Please design the seal between an actuator's housing and its rear cover. The joint must keep out dust and splashing water, and the gear side may bring traces of grease.

Both joint faces are milled flat, 109 × 147 mm outside with 6 mm corner radii. The housing's rim is 3.5 mm wide. The cover's is as narrow as 2.5 mm along three sides. Four M4 screws sit 5 mm in from both edges at each corner, in round bosses about 8 mm across, and are themselves open to the weather. Between neighbouring screws the span is 99 or 137 mm.

The joint may close to 0.4 mm, since the cover's depth was set with that gap. The cover comes off whenever the limits are adjusted, so the seal should survive that. 3,000 a year.

Milled faces need only a thin seal. The gasket is 0.5 mm nitrile sheet, squeezed by a fifth to the 0.4 mm gap. Nitrile stands the grease, and a loose sheet can be lifted off and used again, unlike a bead of sealant.

The outline stays 0.3 mm inside the joint's edge, so no rubber shows when it spreads. The band is 3.5 mm wide. On the cover's narrow sides, 2.2 mm of it is pinched.

At the corners the inner edge bulges round each screw on an 11 mm circle, leaving 3.25 mm of rubber on the inner side of the 4.5 mm hole. The 8 mm boss pinches about 1.75 mm of it. This keeps water that follows a screw outside the seal, and is the part to watch in the splash test. The inner corners are blended by 3.5 mm so the thin band does not tear there.

The flat outline is cut in one stroke on a steel-rule die.

The model, in CadQuery:

```python
"""Cover gasket."""

import cadquery as cq

CLEAR = {3: 3.4, 4: 4.5, 5: 5.5, 6: 6.6}
THIN_GASKET = 0.5
BOX_LEFT = -52
BOX_RIGHT = 57
BOX_BOTTOM = 3
BOX_TOP = 150
BOX_R = 6
WALL = 3.5
COVER_SCREW_IN = 5
COVER_SCREWS = [(x, z) for x in (BOX_LEFT + COVER_SCREW_IN, BOX_RIGHT - COVER_SCREW_IN) for z in (BOX_BOTTOM + COVER_SCREW_IN, BOX_TOP - COVER_SCREW_IN)]
BOSS_D = 9


def panel(u0, u1, v0, v1, thickness):
    return (
        cq.Workplane("XY")
        .center((u0 + u1) / 2, (v0 + v1) / 2)
        .rect(u1 - u0, v1 - v0)
        .extrude(thickness)
    )


def discs(centres, d, thickness):
    return cq.Workplane("XY").pushPoints(centres).circle(d / 2).extrude(thickness)


def notched(outline, bosses, blend):
    """An outline less its bosses, with all corners blended."""
    return outline.cut(bosses).edges("|Z").fillet(blend)


def box_outline(inset, thickness):
    return (
        panel(BOX_LEFT + inset, BOX_RIGHT - inset, BOX_BOTTOM + inset, BOX_TOP - inset, thickness)
        .edges("|Z")
        .fillet(BOX_R - inset)
    )


def room_outline(inset, corner, thickness):
    return notched(
        panel(BOX_LEFT + inset, BOX_RIGHT - inset, BOX_BOTTOM + inset, BOX_TOP - inset, thickness),
        discs(COVER_SCREWS, corner, thickness),
        3.5,
    )


thickness = THIN_GASKET
outside = box_outline(0.3, thickness)
inside = room_outline(WALL + 0.3, BOSS_D + 2 - 1 if False else BOSS_D + 2, thickness)
holes = discs(COVER_SCREWS, CLEAR[4], thickness)

result = outside.cut(inside).cut(holes)
```
